- Carries a row of saucer tines in a dishwasher rack and turns with it, 86° toward the front.
- Datum: its turning axis, and x = 0 at the rack's mid-width.
- Tines fixed to it: 14 at 17.8 mm pitch from x = -181.8 to 49.6, and one for the finger at x = -200.
- It turns in a latch bearing from x = -225.9 to -222.9 and in a clip 9.4 mm wide at x = -13. Both suit 3 mm wire.
- In the latch, a detent grips a 3 mm wire in the plane x = -230.5, 51° rearward from upright, between 25 and 33 mm from the axis.
- Outboard of that plane the latch's shoulder slopes from 2.3 mm out, 15 mm up, to 18.5 mm out, 29 mm up.
- The next row starts at x = 60.5.
- Loads: 21 N of dishes; 500 N mm at the detent.
- Alkaline water at 75 °C.
- 400,000 a year.

The detent needs an arm that turns with the tines. A welded arm would put the whole torque through one more weld, so I bend the spine's own end up instead: one piece of 3 mm S355 wire. At 500 N mm the arm sees 189 MPa. Between bearing and clip the dishes add about 170 MPa to the straight part.

The first bend has a 4.5 mm radius, so the wire is straight again at x = -226, just where the bearing begins. The arm's first leg is 35 mm long at 51°, enough to fill the detent. From there it goes 16 mm outward and 17 mm up, over the latch's shoulder, and ends in a tip 68 mm above the axis.

The free end stops at x = 56.5, 7 mm past the last tine and 4 mm short of the next row. The wire bender makes it in one go; the tines are welded on in a comb jig, and the row is then coated.

The part in CadQuery (millimetres):

```python
"""Left spine."""

from math import cos, radians, sin
import cadquery as cq

THIN = 3.0
BEND = 1.5  # centre-line radius, in wire diameters
END_CHAMFER = 0.6  # lets the coat cover a cut end
ARM_X, ARM_ANGLE, ARM_RADIUS = 230.5, 51, 35  # the latch arm's plane, and its first leg from upright
ARM_KNEE = (ARM_RADIUS * sin(radians(ARM_ANGLE)), ARM_RADIUS * cos(radians(ARM_ANGLE)))
ARM_OUT, ARM_RISE = 16, 17  # its second leg, from the knee
REAR_TIP = (17, 35, 68)  # the arm's tip: outward, back and up
ROW_SPLIT = 58.5  # where the rear spines meet


def spine_path(end, side, back, out, tip):
    """The spine from its free end, then the latch arm: up and back, outward over the latch, and up."""
    arm = [(0, 0, 0), (0, *ARM_KNEE), (out, ARM_KNEE[0], ARM_KNEE[1] + ARM_RISE), tip]
    return [(end, 0, 0)] + [(side * (ARM_X + x), back * y, z) for x, y, z in arm]


path = spine_path(ROW_SPLIT - 2, -1, 1, ARM_OUT, REAR_TIP)
centre = cq.Wire.makePolygon([cq.Vector(*p) for p in path]).fillet(BEND * THIN)

result = (
    cq.Workplane("ZY", origin=path[0])
    .circle(THIN / 2)
    .sweep(centre)
    .faces("%PLANE")
    .edges()
    .chamfer(END_CHAMFER)
)
```
